The electronics bay in a drone's nose needs a floor, and a wall toward the batteries; 120 a year, outdoors to IP55. From the aircraft's middle, x across, y forward, z = 0 at the beams' underside: side beams start at x = ±165, the end beam at y = 340, corner blocks flush with both fill the front corners beyond a line from (±168, 289) to (±131, 346), and a cover closes the bay at z = 70. Batteries reach y = 224, the nearest circuit board y = 239. M5 screws go up into the frame at x = ±193, ±181, ±121 and ±76, with y = 279, 250, 359 and 359. Leg plates, 52 x 66 mm and turned by 33°, are centred below at (±183, 339). The floor carries a flight controller on four M4 buffers, 60 mm square about (0, 286); two power boards on 4.2 mm press-in standoffs, 52 x 38 mm apart about (71, 262) and (71, 310); a radio on M4 at (-68, 261) and (-68, 311); and a 4 mm lead's grommet at (-122, 290).

Everything on the floor weighs a few hundred grams, so 2 mm sheet is enough. Floor and wall are one laser-cut blank with a single bend, which leaves no seam between them. 5052-H32 takes the 3 mm inner radius without cracking.

The wall stands at y = 231 to 233, between batteries and boards, and rises the full 70 mm to the cover. It is 328 mm wide, 1 mm short of each side beam, a gap that sealant fills. The floor is wider: it laps under the beams, so eight M5 screws clamp it against them, and its front corners are cut back to clear the leg plates. Where the wide floor meets the narrower wall, a relief slot 3 mm wide at each end of the bend keeps the sheet from tearing.

Four 3 mm weep holes, clear of the boards and the radio, let out what water gets in.

CAD program (CadQuery, mm):

```python
"""Front tray."""

import cadquery as cq

BOTH = (-1, 1)
CLEAR = {3: 3.4, 4: 4.5, 5: 5.5, 6: 6.6, 8: 9, 12: 13}
HALF_W, HALF_L = 205, 380
BEAM_H = 70
BEAM_W = 40
COVER_SCREW, TOWER = (193, 279), (181, 250)
END_SCREWS = [(121, 359), (76, 359)]  # up into the end beam
SHEET_T, SHEET_R = 2, 3
BULKHEAD_Y = 231
CONTROLLER_PITCH = 60
CONTROLLER_Y = 286
POWER_PITCH = (52, 38)
POWER_X = 71
POWER_APART = 48
RADIO_X = -68
RADIO_PITCH = 50
WEEP_D, WEEPS = 3, [(s * 105, y) for s in BOTH for y in (242, 332)]  # what water gets in runs out


def mirrored(half):
    """A whole outline from its half at +x."""
    return [*half, *[(-x, y) for x, y in reversed(half)]]


TRAY_SCREWS = [(s * x, y) for s in BOTH for x, y in (COVER_SCREW, TOWER, *END_SCREWS)]
BULKHEAD_W = HALF_W - BEAM_W - 1
CONTROLLER_HOLES = [(a * CONTROLLER_PITCH / 2, b * CONTROLLER_PITCH / 2) for a in BOTH for b in BOTH]
POWER_HOLES = [(a * POWER_PITCH[0] / 2, b * POWER_PITCH[1] / 2) for a in BOTH for b in BOTH]
MOUNT_PLACES = [(x, CONTROLLER_Y + y) for x, y in CONTROLLER_HOLES]
POWER_PLACES = [(POWER_X, CONTROLLER_Y + s * POWER_APART / 2) for s in BOTH]
STANDOFF_PLACES = [(at[0] + x, at[1] + y) for at in POWER_PLACES for x, y in POWER_HOLES]
RADIO_PLACES = [(RADIO_X, CONTROLLER_Y + s * RADIO_PITCH / 2) for s in BOTH]
RADAR_LEAD_HOLE, GROMMET_HOLE = (-122, 290), 8
FRONT_TRAY_HOLES = {CLEAR[4]: MOUNT_PLACES + RADIO_PLACES, 4.2: STANDOFF_PLACES, GROMMET_HOLE: [RADAR_LEAD_HOLE]}


def tray_plan():
    """The floor: it laps under the beams and the corner blocks up to the leg plates, and has a relief at each end of the bulkhead's bend."""
    bend = BULKHEAD_Y + SHEET_T + SHEET_R
    return mirrored([(BULKHEAD_W, bend), (BULKHEAD_W, bend + 3), (BULKHEAD_W + 3, bend + 3), (BULKHEAD_W + 3, bend), (HALF_W - 3, bend), (HALF_W - 3, 295), (179, 295), (141, 353),
                     (141, HALF_L - 6)])


inside = BULKHEAD_Y + SHEET_T
bulkhead = (
    cq.Workplane("YZ")
    .moveTo(BULKHEAD_Y + 20, -SHEET_T)
    .lineTo(inside + SHEET_R, -SHEET_T)
    .tangentArcPoint((BULKHEAD_Y, SHEET_R), relative=False)
    .lineTo(BULKHEAD_Y, BEAM_H)
    .lineTo(inside, BEAM_H)
    .lineTo(inside, SHEET_R)
    .tangentArcPoint((inside + SHEET_R, 0), relative=False)
    .lineTo(BULKHEAD_Y + 20, 0)
    .close()
    .extrude(BULKHEAD_W, both=True)
)

sheet = cq.Workplane("XY").polyline(tray_plan()).close().extrude(-SHEET_T).union(bulkhead)

for d, places in [(CLEAR[5], TRAY_SCREWS), (WEEP_D, WEEPS), *FRONT_TRAY_HOLES.items()]:
    sheet = sheet.cut(cq.Workplane("XY").pushPoints(places).circle(d / 2).extrude(-SHEET_T))

result = sheet
```
